- Keeps the belt pulley on a lift motor's shaft, which points down. The motor's brake holds the lift through this pulley; if it dropped off its key, the carriage would fall.
- Datum: the shaft's end face, on its axis.
- Shaft: 14 mm, with an M5 thread 10 mm deep in its end.
- Pulley: its lower face is 4.1 mm above the datum; no flanges; tooth roots 26.5 mm across.
- Key: 5 mm wide, top 9 mm from the axis, standing 0.5 mm out of the pulley.
- The base lies 12 mm below the datum in a well 40 mm across, on the shaft's axis, and 6 mm below it around the well. The belt, 3.8 mm thick, is led through there lying flat and slid up onto the pulley, past this part.
- Load: the pulley's weight and the belt's sideways drift; 3000 rpm.
- Class 1 clean air.
- 300 a year.

A set screw alone can work loose, and here gravity pulls the pulley off its shaft. The cap gives it a positive stop: a cup screwed to the shaft's end, whose rim stands under the pulley. Its own screw could work loose too, so it goes in with low-outgassing threadlocker.

The cup is 4.1 mm deep, as far as the shaft stands out of the pulley, and bored 14.2 mm to slip over it. The key also stands out, by 0.5 mm, so the rim is opened to 19 mm for its last 1 mm. That clears the key's corners by 0.16 mm and leaves a 1.5 mm ring to bear on the pulley.

Outside it is 22 mm, well inside the 26.5 mm of the tooth roots, so the belt slides past.

The floor is 4.5 mm thick. It sinks the M5 countersunk head, 3.1 mm deep, and leaves 7.5 mm above the well's floor for the belt.

Turned from stainless bar, it runs true at 3000 rpm and has no coating to flake.

CAD program (FreeCAD, mm):

```python
"""Pulley cap. Screwed to the end of the lift motor's shaft, at z = 0. It keeps the pulley on its key, and so the carriage on its brake."""

import FreeCAD as App
import Part
from FreeCAD import Vector

CLEAR = {2: 2.4, 2.5: 2.9, 3: 3.4, 4: 4.5, 5: 5.5, 6: 6.6, 8: 9}
PULLEY_HUB, PULLEY_FLANGE, PULLEY_FACE = 8, 1.2, 10.5  # bought pulleys
PULLEY_MID = PULLEY_HUB + PULLEY_FLANGE + PULLEY_FACE / 2
PULLEY_L = PULLEY_HUB + 2 * PULLEY_FLANGE + PULLEY_FACE
BASE_T = 15
TURN_MOTOR = dict(square=60, pcd=70, hole=5.5, spigot=50, step=3, flange=7.5, shaft=14, out=30, key=5, length=80, poles=4, sockets=((-8, 1), (12, 1)))
LIFT_MOTOR = {**TURN_MOTOR, "length": 136, "poles": 6, "sockets": ((2, 1), (-10, -1)), "end_thread": (5, 10)}
SCREW_Z = 76
JOURNAL_L = 38
LIFT_BELT_Z = SCREW_Z - JOURNAL_L - PULLEY_FLANGE - PULLEY_FACE / 2
STANDOFF_L = 30
MOTOR_PLATE_T = 6
END_CAP_D, END_CAP_FLOOR = 22, 4.5
LIFT_SHAFT_END = BASE_T + STANDOFF_L + MOTOR_PLATE_T - LIFT_MOTOR["out"]


def countersink(z, m, depth):
    """For ISO 10642 heads, 2.24 d across."""
    hole = Part.makeCylinder(CLEAR[m] / 2, depth, Vector(0, 0, z))
    head = Part.makeCone(1.12 * m, m / 2, 0.62 * m, Vector(0, 0, z))
    return hole.fuse(head)


def disc(d, z0, z1):
    return Part.makeCylinder(d / 2, z1 - z0, Vector(0, 0, z0))


high = LIFT_BELT_Z + PULLEY_MID - PULLEY_L - LIFT_SHAFT_END
cap = disc(END_CAP_D, -END_CAP_FLOOR, high)
cap = cap.cut(disc(LIFT_MOTOR["shaft"] + 0.2, 0, high))
cap = cap.cut(countersink(-END_CAP_FLOOR, LIFT_MOTOR["end_thread"][0], END_CAP_FLOOR))
cap = cap.cut(disc(END_CAP_D - 3, high - 1, high))  # clears the end of the key

result = cap.removeSplitter()
Part.show(result)
```
